The deck between a delivery robot's two cabins overhangs its front support, a 16 mm cross bar. Two ribs must stiffen the 2.28 mm deck sheet.

Lengths are from the bar's axis, heights from the deck's upper face.
- Bar axis: 12.5 mm high.
- Deck holes, 4.5 mm: 165 and 45 mm behind, 115 and 197 mm ahead; screws come from below.
- The upper cabin's sill rests on the rib 91 and 145 mm ahead, 21 mm high. One rib may get all 100 N at the farther point, and may bend no more than 0.5 mm between bar and load.
- The cabin floor behind the sill leaves 26.9 mm.
- Motor plugs, 15 × 6 mm, pass through 31 and 67 mm ahead, 12.5 mm high.
- 6,000 a year.

The rib works as a lever over the bar: 100 N at 145 mm ahead pulls its rear screw up with 100 × 145 / 165 = 88 N. A plate on edge suits that. I cut it from 7.94 mm 6061, thick enough for M4 threads 7.5 mm deep in the lower edge.

It is 26 mm high over the bar, just under the cabin floor, and steps down to 20.7 mm beneath the sill. Taking that lower height all the way to the bar, the bend is 100 × 145³ / (3 × 69,000 × 5,870) = 0.25 mm. The weakest section is at the 16.24 mm bar hole, with about 23 MPa.

Both ends taper to 12 mm, where the moment runs out. Two slots of 20 × 10 mm let the plugs through near mid-height, where they cost little stiffness. The laser cuts the outline, hole and slots in one go; only the threads need a jig.

The model, in FreeCAD:

```python
"""Deck rib, drawn on the robot's middle plane, 104 mm inward of its place: x forward, z up; the bar's axis is at x = 25, the deck's upper face at z = 565."""

import FreeCAD as App
import Part
from FreeCAD import Vector
from math import radians, tan

PITCH = {2: 0.4, 3: 0.5, 4: 0.7, 5: 0.8, 6: 1.0, 8: 1.25}
CLAMP_T = 7.94
PILLAR_D = 16
MID_TOP = 565
FRONT_POST = (25, 207)
RIB_X = (-150, 234)
RIB_H = 26
RIB_SCREWS = (-140, -20, 140, 222)
RIB_THREAD = 7.5
SILL_RIB_Z = 586
PIVOT_X = 74
MOTOR_H = 25
MODULE = 1
TEETH = 18
Y = Vector(0, 1, 0)
Z = Vector(0, 0, 1)
LEVELS = {"lower": -1, "upper": 1}
DRIVE_Z = MID_TOP + MOTOR_H / 2


def blind_thread(at, way, depth, d):
    """A tapped hole, with the drilled room under the tap."""
    core, tip = (d - PITCH[d]) / 2, depth + 2 * PITCH[d] + 0.3 * d
    point = core * tan(radians(20))
    tap = Part.makeCylinder(d / 2, depth, at, way)
    drill = Part.makeCylinder(core, tip - point, at, way)
    cone = Part.makeCone(core, 0, point, at + way * (tip - point), way)
    return tap.fuse([drill, cone]).removeSplitter()


def slot(x, z, length, width):
    """A slot along x, through the rib's thickness."""
    r, h, y = width / 2, (length - width) / 2, -CLAMP_T / 2
    a, b = Vector(x - h, y, z - r), Vector(x + h, y, z - r)
    c, d = Vector(x + h, y, z + r), Vector(x - h, y, z + r)
    wire = Part.Wire([
        Part.LineSegment(a, b).toShape(),
        Part.Arc(b, Vector(x + h + r, y, z), c).toShape(),
        Part.LineSegment(c, d).toShape(),
        Part.Arc(d, Vector(x - h - r, y, z), a).toShape(),
    ])
    return Part.Face(wire).extrude(Y * CLAMP_T)


def deck_rib_blank():
    """Hangs on the cross bar; its tail is held down by the deck's back edge, and the loaded upper sill's ribs rest on its nose."""
    (back, front), end, sill = RIB_X, MID_TOP + 12, SILL_RIB_Z - 0.3
    points = [(back, MID_TOP), (front, MID_TOP), (front, end), (176, sill), (112, sill), (106, MID_TOP + RIB_H), (0, MID_TOP + RIB_H), (back, end)]
    wire = Part.makePolygon([Vector(x, -CLAMP_T / 2, z) for x, z in points + points[:1]])
    rib = Part.Face(wire).extrude(Y * CLAMP_T)
    corners = [Vector(front, 0, end), Vector(back, 0, end)]
    rib = rib.makeFillet(3, [e for e in rib.Edges if any(e.CenterOfMass.distanceToPoint(p) < 0.01 for p in corners)])
    bar = Part.makeCylinder(PILLAR_D / 2 + 0.12, CLAMP_T, Vector(FRONT_POST[0], -CLAMP_T / 2, DRIVE_Z - 0.1), Y)
    plugs = [slot(PIVOT_X - side * MODULE * TEETH, DRIVE_Z, 20, 10) for side in LEVELS.values()]  # for the motors' plugs
    return rib.cut([bar] + plugs)


result = deck_rib_blank().cut([blind_thread(Vector(x, 0, MID_TOP), Z, RIB_THREAD, 4) for x in RIB_SCREWS])
Part.show(result)
```
